The power stage of a servo drive sits on a round board inside a sealed robot joint. Its heat has to reach the finned cap above, and this part is the bridge.

Origin: the joint's axis on the board's upper face, x toward the motor plug. The hot field is 22 x 66 mm with its middle at x = 33. An insulating pad 0.5 mm thick covers it. The cap's inner face is at z = 23.4, give or take 0.5. A soft pad 4 mm thick goes under it and should be squeezed by 10 to 35 %. Two board posts with M3 threads stand under x = 25, y = ±43.3; their 12 mm screws also hold the board. The motor plug begins at x = 46, another plug ends at x = 16.

We need 600 a year.

The soft pad sets the height. In a gap of 3.1 mm it is squeezed by 22 %. With 0.5 mm of scatter either way it stays between 10 and 35 %. The block is therefore 23.4 - 3.1 = 20.3 mm high.

It fills x = 21 to 45, which covers the hot field and clears the motor plug by 1 mm. At each end an ear, 6 mm thick, takes an M3 screw into a post. The ears stand on the board, while the underside between them is cut back 0.4 mm for the lower pad. The screws thus can't crush that pad. The relief is 0.1 mm shallower than the pad is thick, so that the block bears on it. Were it just as deep, nothing would press the pad, and an air film of only 0.05 mm would add 1.3 K/W. The screws alone can't squeeze the pad's middle, since some 20 N already bow the board by 0.1 mm between its posts. The pad is self-adhesive, so block and board are first pressed together on it, with the board backed from below, and then screwed down.

6061 conducts well: the metal adds about 0.08 K/W, against 0.43 K/W for the soft pad at 5 W/mK. A better alloy would gain little. The block is milled, since the outline, the two ears and the shallow relief need no tool of their own.

The model, in CadQuery:

```python
"""Heat block large."""

from math import cos, radians, sin
import cadquery as cq

CLEAR = {3: 3.4, 4: 4.5, 5: 5.5, 6: 6.6, 8: 9, 12: 13.5, 16: 17.5}
UP = (True, True, False)


class Core:
    """Motor, brake, encoders and board of a joint"""

    brake_t = 18
    brake_pcd = 100
    board_d = 124
    bridge = (45, 68)  # how far the heat block reaches toward the motor's plug, and its width on that side


SKIRT = 7  # the output flange runs this far inside the housing's mouth
ROTOR_COLLAR = 4
END_WALL = 10
STANDOFF, READER_T, BOARD_T = 10, 2, 1.6
CAP_ROOF = 7
STANDOFF_ANGLES = [60, 180, 300]  # the first two also carry the heat block
RIM_PLUGS = dict(power=22, bus=-22, motor=120, brake=212, encoder=262)  # where each cable meets the board's rim
BLOCK_EAR = (4, 6)
BLOCK_SCREW = (3, 12)
BOARD_PAD_T = 0.5
BOARD_PAD_SQUEEZE = 0.1  # the relief is this much shallower than the pad is thick
CAP_PAD_GAP = 3.1


class Joint:
    """One size of joint. z runs from the housing's mouth to the cap, x toward the neck."""

    length = 214
    cap_t = 14
    core = Core
    flange_t = 16
    body_len = 46
    screw = (6, 30)
    stack = 50

    seat_z = SKIRT + 1 + screw[0] + flange_t
    back_z = seat_z + body_len
    input_z = back_z + 7
    stack_z = input_z + ROTOR_COLLAR
    hub_z = stack_z + stack + 1
    bearing_z = hub_z + 8
    brake_z = bearing_z + END_WALL
    standoff_z = brake_z + core.brake_t
    reader_z = standoff_z + STANDOFF
    board_z = reader_z + READER_T + STANDOFF
    block_h = length + cap_t - CAP_ROOF - CAP_PAD_GAP - board_z - BOARD_T


def polar(d, angles):
    """Points on a bolt circle."""
    return [(d / 2 * cos(radians(a)), d / 2 * sin(radians(a))) for a in angles]


def block_screws(k):
    """x points to the motor's plug."""
    return polar(k.brake_pcd, [a - RIM_PLUGS["motor"] for a in STANDOFF_ANGLES[:2]])


def block_outline(k):
    (x, y), (reach, width), margin = block_screws(k)[1], k.bridge, BLOCK_EAR[0]
    half = [(reach, width / 2), (x + margin, y + margin), (x - margin, y + margin)]
    return half + [(along, -across) for along, across in half[::-1]]


def block_width(k):
    """Between its ears."""
    return 2 * (block_screws(k)[1][1] - BLOCK_EAR[0])


j = Joint

k = j.core
block = (
    cq.Workplane("XY")
    .polyline(block_outline(k))
    .close()
    .extrude(j.block_h)
    .edges("|Z")
    .fillet(BLOCK_EAR[0] - 1)
)
relief = cq.Workplane("XY").box(k.board_d, block_width(k), BOARD_PAD_T - BOARD_PAD_SQUEEZE, centered=UP)
above_ears = (
    cq.Workplane("XY", origin=(0, 0, BLOCK_EAR[1]))
    .pushPoints([(0, s * block_width(k)) for s in (-1, 1)])
    .box(k.board_d, block_width(k), j.block_h, centered=UP)
)
holes = (
    cq.Workplane("XY")
    .pushPoints(block_screws(k))
    .circle(CLEAR[BLOCK_SCREW[0]] / 2)
    .extrude(j.block_h)
)

result = block.cut(relief).cut(above_ears).cut(holes)
```
